Conveyor rollers are to spring into a finished frame and come out again without spanners. The part wanted is the standing shaft on which one roller turns. Positions are from its mid-length, alike to both sides.

- Frame walls: inner faces at 150 mm, 2.5 mm thick, with 8.5 mm holes. The ends rest in these, and must stay within 170 mm at rest.
- The shaft slides 12 mm either way, and at full travel one end must be clear inside its wall.
- It slides in plastic bushes with a running bore of about 8.3 mm, centred at 137.5 mm.
- Two springs press toward the middle on loose washers, 8.4 mm bore. Each washer's inner face must be held at 104.9 mm against up to 24 N.
- A carton can put 250 N on one bush.
- Dry indoor air; 32,000 a year.

Bright bar of 8 mm fits the bushes and holes as drawn, so only the ends and two grooves need turning. Free-cutting steel suits that work, and zinc plating protects it indoors.

The length is 320 mm. At rest each tip is at 160 mm, 7.5 mm past the outside of the wall. After 12 mm of travel it is at 148 mm, 2 mm clear of the wall's inner face. Chamfers of 0.5 mm help the tips find their holes.

The washers rest on snap-on E-clips, DIN 6799 size 7, which need no thread or cross hole. Their grooves are 7 mm in diameter and 1 mm wide, with the outer edge at 104.9 mm; the width leaves room for plating beside the 0.9 mm clip.

A groove is the weakest section. With 250 N on one bush, 13.75 mm from the wall's centre, the far wall carries 250 × 13.75 / 302.5 = 11.36 N. The moment at the groove is 11.36 × 256 = 2,910 N mm, and over 33.7 mm³ that is 86 MPa, low for this steel.

The model, in OpenSCAD:

```openscad
// Axle. Bright bar along z with a clip groove toward each end.

$fn = 96;

TUBE_L = 283;
BEARING_W = 8;
SLEEVE_L = 15;
AXLE_D = 8;
AXLE_L = 320;
AXLE_CHAMFER = 0.5;
STROKE = 12;  // either way; takes a tip inside the web
GROOVE_D = 7;
GROOVE_W = 1;  // before plating
SPRING_FITTED = SLEEVE_L + STROKE;
WASHER_T = 1.6;
RING_Y = TUBE_L / 2 - BEARING_W;  // inner faces of the bearings, from the middle
SPRING_SEAT_Y = RING_Y - SPRING_FITTED;
CLIP_Y = SPRING_SEAT_Y - WASHER_T;  // outer faces of the clips

module bar() {
    r = AXLE_D / 2;
    h = AXLE_L / 2;
    rotate_extrude()
        polygon([
            [0, -h],
            [r - AXLE_CHAMFER, -h],
            [r, -h + AXLE_CHAMFER],
            [r, h - AXLE_CHAMFER],
            [r - AXLE_CHAMFER, h],
            [0, h]
        ]);
}

module groove() {
    rotate_extrude()
        translate([GROOVE_D / 2, 0])
            square([AXLE_D - GROOVE_D / 2, GROOVE_W]);
}

difference() {
    bar();
    for (z = [-CLIP_Y, CLIP_Y - GROOVE_W])
        translate([0, 0, z])
            groove();
}
```
